Behind a granite slab sits a belt drive, and a guard has to keep fingers out of it (ISO 13857).

Datum: the slab's rear face, right flank and top.

- Shaft: 90 mm behind, 165 mm down, ending 27 mm outside the flank. Its largest pulley is 142 mm across.
- Motor: 126 mm below the shaft, reaching 176 mm inboard; its mount reaches 343 mm down.
- Belt: two strands 15 mm wide, centred 17 mm outside the flank, run forward 16.4 to 20.3 mm above and below the shaft's axis. The guard must come off with the belt in place.
- Motor lead: leaves inboard, 90 mm behind and 225 mm down, through a grommet for a 22 mm hole.
- Fixing: two M6 threads in the rear face, 30 and 170 mm inboard, 62 mm down.
- A separate 1.5 mm plate on the rear face closes the front below the drive's bracket.
- 40 a year.

At 40 a year a folded box needs no tool, so I cut one blank of 1.5 mm DC01 by laser and fold it, then powder coat it. The rear wall carries all four sides. The top side ends in an upright flange with the two M6 holes.

Inside, the box leaves 12 mm over the large pulley, 14 mm behind it and 15 mm beyond the shaft's end. The left side and the floor stop 3 mm short of the slab, which clears the 1.5 mm front plate.

The right side has a return flange with two slots for the belt. They are 7 mm high for strands 3.9 mm thick, and the pulley lies 65 mm behind them, beyond a finger's reach through such a slot. The slots are open towards the flank, so the guard slips sideways off the strands and then back. This flange is folded first, while the blank is flat, and the right side last: once the box stands, its rear wall bars the punch from the flange. The corners are relieved for the bends.

The part in CadQuery (millimetres):

```python
"""Drive guard. The origin is the middle of the slab's top, z is up; the right flank lies at x = 700 and the rear face at y = 1215."""

import math
import cadquery as cq

SLAB_W = 1400
SLAB_L = 2430
FLANK = SLAB_W / 2
SKIN = 1.5
SKIN_R = 1.5
HTD3 = dict(pitch=3, land=0.38, back=0.8, depth=1.28, top=2.0, bottom=1.3)
WHEEL_N = 144
PINION_N = 18
REDUCTION_BELT_N = 175
MOTOR_D = 60
Y_SHAFT = (1305, -165)
GUARD_X = (490, 742)
GUARD_D = 175
GUARD_Z = (-355, -82)
BELT_SLOT_H, BELT_SLOT_L, BELT_SLOT_R = 7, 27, 18.4  # the strands enter the guard by slots through which no finger reaches the pulley (ISO 13857)
LARGE_BUSH = (22, 18, 8)
Z = cq.Vector(0, 0, 1)
CLEAR = {3: 3.4, 4: 4.5, 5: 5.5, 6: 6.6, 8: 9, 10: 11}


def beside(line, gap):
    """The line that runs gap to the left of this one, and at each corner whether it turns left."""
    ways = [(cq.Vector(*b) - cq.Vector(*a)).normalized() for a, b in zip(line, line[1:])]
    out = []
    for corner, a, b in zip(line, [ways[0], *ways], [*ways, ways[-1]]):
        p = cq.Vector(*corner) + Z.cross(a + b) * (gap / (1 + a.dot(b)))
        out.append((p.x, p.y, a.cross(b).z))
    return out


def folded(line, t=SKIN, r=SKIN_R):
    """The section of a folded sheet that lies to the left of the line."""
    other = beside(line, t)
    sketch = cq.Sketch().polygon([*line, *[p[:2] for p in other[::-1]], line[0]])
    for p, (u, v, turn) in list(zip(line, other))[1:-1]:
        radii = (r + t, r) if turn > 0 else (r, r + t)
        for corner, radius in zip((p, (u, v)), radii):
            nearest = cq.selectors.NearestToPointSelector((*corner, 0))
            sketch = sketch.vertices(nearest).fillet(radius).reset()
    return sketch


def belt_centres(form, n1, n2, teeth):
    r1, r2, c = n1 * form["pitch"] / math.tau, n2 * form["pitch"] / math.tau, teeth * form["pitch"] / 3
    for _ in range(20):
        a = math.asin((r1 - r2) / c)
        c += (teeth * form["pitch"] - 2 * c * math.cos(a) - r1 * (math.pi + 2 * a) - r2 * (math.pi - 2 * a)) / 2
    return c


MOTOR_X = belt_centres(HTD3, WHEEL_N, PINION_N, REDUCTION_BELT_N)
GUARD_SCREWS = [(x, -62) for x in (530, 670)]
GUARD_HOLE = (Y_SHAFT[0], Y_SHAFT[1] - MOTOR_X + MOTOR_D / 2 + 8 + 28)

back = SLAB_L / 2
(x0, x1), (low, high), rear, relief = GUARD_X, GUARD_Z, back + GUARD_D, SKIN + SKIN_R

hood = (
    cq.Workplane("YZ", origin=(x0 + relief, 0, 0))
    .placeSketch(folded([(back, high + 32), (back, high), (rear, high), (rear, low), (back + 3, low)]))
    .extrude(x1 - x0 - 2 * relief)
)
sides = (
    cq.Workplane("XY", origin=(0, 0, low + relief))
    .placeSketch(folded([(x0, back + 3), (x0, rear), (x1, rear), (x1, back + 3.5), (FLANK + 1, back + 3.5)]))
    .extrude(high - low - 2 * relief)
)
belt_slots = (
    cq.Workplane("XZ", origin=(FLANK, back + 5, Y_SHAFT[1]))
    .pushPoints([(0, -BELT_SLOT_R), (0, BELT_SLOT_R)])
    .rect(2 * BELT_SLOT_L, BELT_SLOT_H)
    .extrude(10)
    .edges("|Y")
    .fillet(1)
)
bush_hole = (
    cq.Workplane("YZ", origin=(x0 - SKIN, 0, 0))
    .pushPoints([GUARD_HOLE])
    .circle(LARGE_BUSH[0] / 2)
    .extrude(SKIN)
)
screw_holes = (
    cq.Workplane("XZ", origin=(0, back + SKIN, 0))
    .pushPoints(GUARD_SCREWS)
    .circle(CLEAR[6] / 2)
    .extrude(SKIN)
)

result = hood.union(sides).cut(belt_slots).cut(bush_hole).cut(screw_holes)
```
